- Swivel pin of a mower's front caster; it also drops when the machine is lifted, which signals the lift.
- Heights from the ground, machine standing, in mm.
- Guide sleeve: bore 10.2, from 99 to 122. The pin turns and slides in it, drops 8, and must not fall out.
- Fork: crown at 97, with a 7.9 socket 11 deep below it, open at the bottom.
- A magnet of 8 x 3 sits on the pin's top; the closed roof above is at 137.
- Wheel axle: at 43, and 20 behind the pin.
- Worst load: 140 N rearward at the axle from a kerb, with 50 N upward.
- Wet soil, no greasing.
- Needed: 120,000 a year.

At the fork's crown the kerb load gives 140 x 54 + 50 x 20 = 8,560 N mm. The 7.98 mm spigot has a section modulus of 50 mm3, so it sees 171 MPa. Stainless steel 304 takes that, and cold forming hardens it further. Heading also suits 120,000 a year, since turning would cut away most of a 15 mm bar.

The collar, 15 mm wide and 2 thick, rests on the fork and carries the nose's weight against the sleeve. The spigot is 0.08 mm larger than its socket and is pressed in. Above the collar, 10 mm leaves 0.2 mm of play in the sleeve.

A groove for an 8 mm retaining clip lies at 130 mm, 8 above the sleeve, and so sets the drop. It is outside the bending zone. The pin ends at 133 mm, so the magnet stays 1 mm below the roof.

CAD program (build123d, mm):

```python
"""Caster stem."""

from build123d import *

FORK_TOP = 99
CASTER_DROP = 8
SLEEVE_TOP = 122
STEM_D = 10
COLLAR_D = 15
COLLAR_T = 2
SPIGOT_D = 7.98
STEM_Z = (86, 133)
CROWN_Z = FORK_TOP - COLLAR_T
STEM_GROOVE = (8, SLEEVE_TOP + CASTER_DROP, SLEEVE_TOP + CASTER_DROP + 1.05)  # DIN 6799 8


def stem_profile():
    r, spigot = STEM_D / 2, SPIGOT_D / 2
    return [(0, STEM_Z[0]), (spigot - 0.6, STEM_Z[0]), (spigot, STEM_Z[0] + 0.8), (spigot, CROWN_Z), (COLLAR_D / 2, CROWN_Z), (COLLAR_D / 2, FORK_TOP), (r, FORK_TOP), (r, STEM_Z[1] - 0.5), (r - 0.5, STEM_Z[1]), (0, STEM_Z[1])]


profile = stem_profile()
groove = STEM_GROOVE

d, z0, z1 = groove
with BuildPart() as pin:
    with BuildSketch(Plane.XZ):
        Polygon(*profile, align=None)
        Polygon((d / 2, z0), (d, z0), (d, z1), (d / 2, z1), align=None, mode=Mode.SUBTRACT)
    revolve(axis=Axis.Z)

result = pin.part
```
